A drone with a pusher propeller lands under a parachute, and something under its tail must touch the ground before the blades do. Take the datum where the front face of its 9 mm plywood firewall meets the chord plane. The propeller, 534 mm across, turns 346 mm aft and 62 up. The belly is about 80 below the datum at the firewall and 112 below it 307 forward, where an ash keel 24 mm wide ends. The belly is a shell of 1.6 mm ASA, and the keel is bonded inside it. A skid with its sole 157 down stands 950 forward. Keep at least 30 mm under the blades with the aircraft level. Each landing can bring 2 kN upward, with 1 kN along the ground or 0.5 kN across, on grass, wet or dry. Quantity: 120 a year.

The blades reach 267 - 62 = 205 mm down, so the heel is set at 245 and leaves 40. The sole slopes 5°, so it lies flat once the aircraft has settled on its skid.

It is one flat piece of 18 mm birch plywood, routed: a post to the firewall, a foot, and a stay forward to the keel. The sideways load sets the thickness: 500 N × 158 mm on 54 × 18² / 6 = 2,916 mm³ is 27 MPa where the post enters the belly. With all the weight on the heel, the waist, 31 mm wide between its blends, sees 2 kN × 44 mm / 2,750 mm³ = 32 MPa in bending. Birch bears about 40, so the face grain runs along the post.

Two tenons, bonded into the firewall, hold the post. The stay takes the drag, at 1.1 kN; its pad is bonded and screwed under the keel. Outside edges are rounded to 4 mm, and paint keeps water out. Landings scrape it off the sole, so bare wood there is dried and painted again before the next flight.

CAD program (CadQuery, mm):

```python
"""Tail bumper. It keeps the propeller off the ground. Its post is bonded into firewall and shell with filled epoxy, and its stay is bonded and screwed under the keel's end.

x runs aft from the aircraft's nose and y up from the chord plane, so the datum at the firewall's front face is x = 1897, y = 0. The middle of the plywood is z = 0."""

import math
import cadquery as cq

TRAIL_X = 2080
BELLY = 112
BODY_ROWS = [  # x, half width, crown, keel, fullness
    (0, 0, 0, 0, 2), (15, 22, 23, 20, 2), (50, 39, 41, 37, 2), (125, 63, 64, 60, 2), (260, 91, 91, 86, 2.05), (420, 112, 114, 100, 2.15),
    (620, 134, 139, 109, 2.25), (880, 151, 161, BELLY, 2.3), (1100, 153, 171, BELLY, 2.3), (1350, 151, 176, BELLY, 2.3),
    (1590, 137, 170, BELLY, 2.45), (1700, 125, 158, 106, 2.8), (1850, 110, 139, 86, 4), (TRAIL_X, 100, 122, 56, 4.5)]
GLUE = 0.1
FIN_SCREWS = [(1706, 37), (1892, 27)]
FIN_POST_T = 10
FIN_POST_X = FIN_SCREWS[1][0] - FIN_POST_T / 2
PLY_SPAR = 9
SPAR_X = 1590
CRADLE_X = (1203, 1430)
FIREWALL_X = FIN_POST_X + FIN_POST_T
CRANK_Z = 62
PROP_R = 267
PROP_CLEAR, GROUND_ANGLE = 40, 5  # from the blades' tips down to the bumper's heel; the slope from there to the skid
CHORD_Z = PROP_R - CRANK_Z + PROP_CLEAR
SKID_HOLE = 4.5
SKID_SINK = 9
BUMPER_T, BUMPER_EDGE, BUMPER_CORNER, BUMPER_BLEND, BUMPER_RELIEF = 18, 4, 5, 12, 3.2
BUMPER_SCREWS, BUMPER_PAD_Z, BUMPER_TOE, BUMPER_HEEL = [1542, 1562], -BELLY - 14, 1825, 1930
BUMPER_POST = [(BUMPER_HEEL + BUMPER_CORNER, -235), (1901, -214), (1905, -106), (1920, -68), (1823, -68), (1852, -106), (1872, -213)]  # up its rear edge, and down its front edge
BUMPER_STAY = [(1826, -224), (1566, -104), (1512, -104), (1534, BUMPER_PAD_Z), (1585, BUMPER_PAD_Z)]  # forward along its top, and round its pad
TANG_X = 1852
TANG_TIP = 10
TANG_TENONS = [(-90, -48), (12, 34)]


def curve(rows, at):
    """The values at one station, on curves that pass through the rows and never overshoot them."""
    k = min(max(sum(r[0] <= at for r in rows) - 1, 0), len(rows) - 2)
    step = rows[k + 1][0] - rows[k][0]
    t, out = (at - rows[k][0]) / step, []
    for i in range(1, len(rows[0])):
        before, rate, after = ((rows[j + 1][i] - rows[j][i]) / (rows[j + 1][0] - rows[j][0]) for j in (max(k - 1, 0), k, min(k + 1, len(rows) - 2)))
        p, q = (2 * rate * r / (rate + r) if rate * r > 0 else 0 for r in (before, after))
        out.append((1 + 2 * t) * (1 - t) ** 2 * rows[k][i] + t * t * (3 - 2 * t) * rows[k + 1][i] + t * (1 - t) * step * ((1 - t) * p - t * q))
    return out


def hull_sizes(x):
    return curve([(math.sqrt(r[0]), *r[1:]) for r in BODY_ROWS], math.sqrt(x))


def sole_z(x):
    """Height of the bumper's sole, which lies flat on the ground and runs into the rounded heel."""
    slope = math.radians(GROUND_ANGLE)
    return BUMPER_CORNER * (1 - 1 / math.cos(slope)) + (BUMPER_HEEL - x) * math.tan(slope) - CHORD_Z


def bumper_blank():
    """The bumper's post, foot and stay, before they are cut to the belly."""
    sole = [(x, sole_z(x)) for x in (BUMPER_TOE, BUMPER_HEEL + BUMPER_CORNER)]
    rear, front = (cq.selectors.NearestToPointSelector((*BUMPER_POST[k], 0)) for k in (1, -1))
    waist = rear + front
    return (
        cq.Workplane("XY", origin=(0, 0, -BUMPER_T / 2))
        .polyline([*sole, *BUMPER_POST, *BUMPER_STAY])
        .close()
        .extrude(BUMPER_T)
        .edges(cq.selectors.ParallelDirSelector(cq.Vector(0, 0, 1)) - waist)
        .fillet(BUMPER_CORNER)
        .edges(waist)
        .fillet(BUMPER_BLEND)
    )


def bumper_root():
    """What the belly takes from the bumper."""
    line = [(x, -hull_sizes(x)[2] - GLUE * (x > SPAR_X)) for x in (CRADLE_X[1], SPAR_X, TANG_X - 40, FIREWALL_X + 40)]
    return (
        cq.Workplane("XY", origin=(0, 0, -BUMPER_T))
        .polyline([*line, (line[-1][0], 0), (line[0][0], 0)])
        .close()
        .extrude(2 * BUMPER_T)
    )


def bumper_tang():
    """What stands inside the body: it lies against the firewall, with a tenon in a notch and one in a mortise."""
    (foot, notch), (low, top), back = *TANG_TENONS, FIREWALL_X + PLY_SPAR
    return (
        cq.Workplane("XY", origin=(0, 0, -BUMPER_T / 2))
        .moveTo(TANG_X, foot)
        .lineTo(back, foot)
        .lineTo(back, notch)
        .lineTo(FIREWALL_X, notch)
        .threePointArc((FIREWALL_X - BUMPER_RELIEF, notch + BUMPER_RELIEF), (FIREWALL_X, notch + 2 * BUMPER_RELIEF))
        .lineTo(FIREWALL_X, low - 2 * BUMPER_RELIEF)
        .threePointArc((FIREWALL_X - BUMPER_RELIEF, low - BUMPER_RELIEF), (FIREWALL_X, low))
        .lineTo(back, low)
        .lineTo(back, top)
        .lineTo(FIREWALL_X - TANG_TIP, top)
        .close()
        .extrude(BUMPER_T)
    )


tang_front, tang_back = (cq.selectors.NearestToPointSelector((x, -hull_sizes(x)[2], 0)) for x in (TANG_X, FIREWALL_X + PLY_SPAR))

part = (
    bumper_blank()
    .faces("|Z")
    .edges()
    .fillet(BUMPER_EDGE)
    .cut(bumper_root())
    .union(bumper_tang())
    .edges(tang_front + tang_back)
    .fillet(BUMPER_RELIEF)
)
part = (
    part.copyWorkplane(cq.Workplane("XZ", origin=(0, BUMPER_PAD_Z, 0)))
    .pushPoints([(x, 0) for x in BUMPER_SCREWS])
    .cskHole(SKID_HOLE, SKID_SINK, 90)
)

result = part
```
